- Closes the top of a hollow steel leg post and holds the cable gland that grips the lead coming up inside it.
- Datum: the post's top end, on its axis. The post is 40 outside and 32 in the bore.
- Gland: M12 x 1.5 on the axis. Its sealing ring, 15 across, seats level with the datum; its thread reaches 7 below.
- A hip socket slides down over the post, and a plate with a 28 opening lands on the post's end. Only the gland may stand above the datum.
- Load: tightening the gland, and the weight of a 5 mm lead.
- Dry, indoors. 80 a year.

The cap has to fill the bore, carry a thread and stay flush. A plain disc does all three.

- **Diameter 31.6:** this leaves 0.2 all round in the 32 bore for epoxy. The bond covers π × 31.6 × 6 ≈ 600 mm², ample for a gland and a lead. Gluing puts no welding heat near the thread.
- **Thickness 6:** four turns of M12 x 1.5. The gland's 7 of thread comes out 1 below, inside the post, where nothing is in its way.
- **Material and process:** mild steel sheet, laser-cut, then tapped and tumbled. Zinc plating protects the thread, which paint would clog.

Both faces are flat and alike, so the cap cannot be fitted the wrong way up.

The model, in build123d:

```python
"""Leg cap. It stands on z = 0; the post's top end, the datum, is level with its upper face at z = 6."""

from build123d import *

BOND = 0.4
LEG_D = 40
LEG_WALL = 4
LEG_CAP_T = 6


def seat(point, way):
    """The place of a screw: under its head, z pointing out of the work."""
    return Plane(point, z_dir=way).location


def on(points, z, down=False):
    """Seats at these points of a level face."""
    return [seat((x, y, z), (0, 0, -1 if down else 1)) for x, y in points]


def drill(places, d, depth, above=0):
    """Holes in the part that is being built, from above each place down to depth under it."""
    with Locations(*[place * Pos(0, 0, (above - depth) / 2) for place in places]):
        Cylinder(d / 2, depth + above, mode=Mode.SUBTRACT)


CABLE_GLAND_D = 12  # entry thread, major diameter
ON_BASE = (Align.CENTER, Align.CENTER, Align.MIN)
LEG_BORE = LEG_D - 2 * LEG_WALL

with BuildPart() as cap:
    Cylinder((LEG_BORE - BOND) / 2, LEG_CAP_T, align=ON_BASE)
    drill(on([(0, 0)], LEG_CAP_T), CABLE_GLAND_D, LEG_CAP_T)  # M12 x 1.5

result = cap.part
```
